The operator's console hangs at the front end's corner on two level arms, and is swung aside by hand. This is its upright, which carries monitor and keyboard.

Heights are above the floor:

- 848 and 1210 mm: middles of the two aluminium arms, each 32 mm high and 25 mm wide, with its end hollowed to 38 mm to butt against the upright's side
- 1025 mm: middle of the keyboard's holder, 84 mm high, bored 38.2 mm
- 1495 mm: the stop inside the monitor's mount, which fits over the top by 35 mm and is bored 38.2 mm

A soft plug closes the lower end, which hands can reach. The monitor weighs 5 kg, with its middle about 90 mm in front of the upright. Allow also for a hand that presses on the keyboard, 380 mm out, with 100 N. Two thin cables are tied along the outside. The room is clean and dry. We build 20 consoles a year.

Hand and monitor together bend the upright with about 100 x 380 + 50 x 90 = 42 500 N mm. A tube of 38 x 3 mm has a section modulus of 2680 mm³, so it sees 16 MPa even if one section took all of that. This is low for 6061, also where welding has softened it.

The tube is sawn to 675 mm and needs no other machining. It slides through the keyboard's holder, and its top goes up to the stop in the monitor's mount. The arms' hollowed ends are set against its side. All of them are welded to it, so no clamp can slip when somebody pulls the console round. Aluminium welds to the aluminium arms, and keeps light what a hand has to swing.

The lower end stands 12 mm below the lower arm. Its 32 mm bore takes the ribbed plug, which is pushed in after the welded frame has been powder coated.

The part in CadQuery (millimetres):

```python
"""Console pole."""

import cadquery as cq

POLE_D = 38
POLE_Z = (820, 1495)
POLE_WALL = 3


def sleeve(d, inside, start, end):
    return (
        cq.Workplane("XY")
        .workplane(offset=start)
        .circle(d / 2)
        .circle(inside / 2)
        .extrude(end - start)
    )


def make_console_pole():
    return sleeve(POLE_D, POLE_D - 2 * POLE_WALL, *POLE_Z)


result = make_console_pole()
```
